The lid over a bomb disposal robot's pump bay also carries its radio, aerial and camera mast. The datum is the lid's centre; x runs to the tail, y to the right.

- Covers an opening of 165 × 420 mm in a flat roof of 221 × 480 mm.
- Eight M4 threads in the roof at x = ±95.5, y = ±74.3 and ±223. A foam gasket with 2 mm spacers lies between.
- Mast feet: M10 screws from below at (72, 184.4) and (29, 59.6). The mast stands 0.6 m high and gets shoved with 200 N at its top.
- Aerial: 16 mm stud at (22.5, -190).
- Radio: 130 × 170 mm, centred at (-12.5, -78), M6 screws from below at ±53, ±73 from its centre. Its data and aerial plugs point down, in the half towards -y; the mast camera's plug is on its side.
- Rain; whatever is bolted on top is bedded on non-setting flange sealant, which also closes the holes beneath it. The lid lifts off with everything on it.

The mast makes this more than a cover. A 200 N shove at 0.6 m is 120 Nm. Spread over a strip about 150 mm wide, it bends a 9.53 mm plate to 53 MPa. A 3 mm sheet would see some 530 MPa and fold. I use 6061-T6, which weighs 2.5 kg at this size, where steel would weigh 7.3.

The plate is 215 × 470 mm with 8 mm corners. It laps the opening by 25 mm all round, enough for gasket and screws, and stays within the roof. It is flat, with no ribs, so mast, aerial and radio all have a level seat and the gasket an even one.

A 64 mm hole under the radio lets its data and aerial plugs drop straight into the hull, so only the mast camera's cable runs outside there. The outline and the larger holes are laser-cut. The 4.8 and 6.6 mm screw holes are narrower than the plate is thick, so they are drilled.

The model, in CadQuery:

```python
"""Tail lid."""

import cadquery as cq

HEAVY = 9.53
CUT_PLAY = 0.3  # a turned piece in a laser-cut hole
CLEAR = {3: 3.4, 4: 4.5, 5: 5.5, 6: 6.6, 8: 9, 10: 11, 12: 13.5}
TAIL_X = 483
HATCH_W, HATCH_EDGE = 470, 12
HATCH_SCREW = 4
TAIL_HATCH = dict(length=215, along=2, across=4, t=HEAVY)
LID_X = TAIL_X - TAIL_HATCH["length"] / 2
RADIO, RADIO_AT, RADIO_PORT_D = (130, 170, 78), (363, -78), 64
AERIAL_AT, AERIAL_STUD = (398, -190), 16
MAST_AT = (426, 122)
MAST_TURN = 71
MAST_SPAN = 132


def hatch_sheet(length, along, across, t):
    return (
        cq.Workplane("XY")
        .box(length, HATCH_W, t, centered=(True, True, False))
        .edges("|Z")
        .fillet(8)
        .faces(">Z")
        .workplane(origin=(0, 0, 0))
        .rarray(
            (length - 2 * HATCH_EDGE) / (along - 1),
            (HATCH_W - 2 * HATCH_EDGE) / (across - 1),
            along,
            across,
        )
        .hole(CLEAR[HATCH_SCREW] + CUT_PLAY)
    )


lid = hatch_sheet(**TAIL_HATCH)
lid = (
    lid.faces(">Z")
    .workplane(origin=(MAST_AT[0] - LID_X, MAST_AT[1], 0))
    .polarArray(MAST_SPAN / 2, MAST_TURN, 360, 2)
    .hole(CLEAR[10])
)
lid = (
    lid.faces(">Z")
    .workplane(origin=(-LID_X, 0, 0))
    .pushPoints([AERIAL_AT])
    .hole(AERIAL_STUD + CUT_PLAY)
)
radio = (RADIO_AT[0] - LID_X, RADIO_AT[1], 0)
lid = (
    lid.faces(">Z")
    .workplane(origin=radio)
    .rarray(RADIO[0] - 2 * 12, RADIO[1] - 2 * 12, 2, 2)
    .hole(CLEAR[6])
)
lid = (
    lid.faces(">Z")
    .workplane(origin=radio)
    .pushPoints([(0, -RADIO_PORT_D / 2)])
    .hole(RADIO_PORT_D)
)

result = lid
```
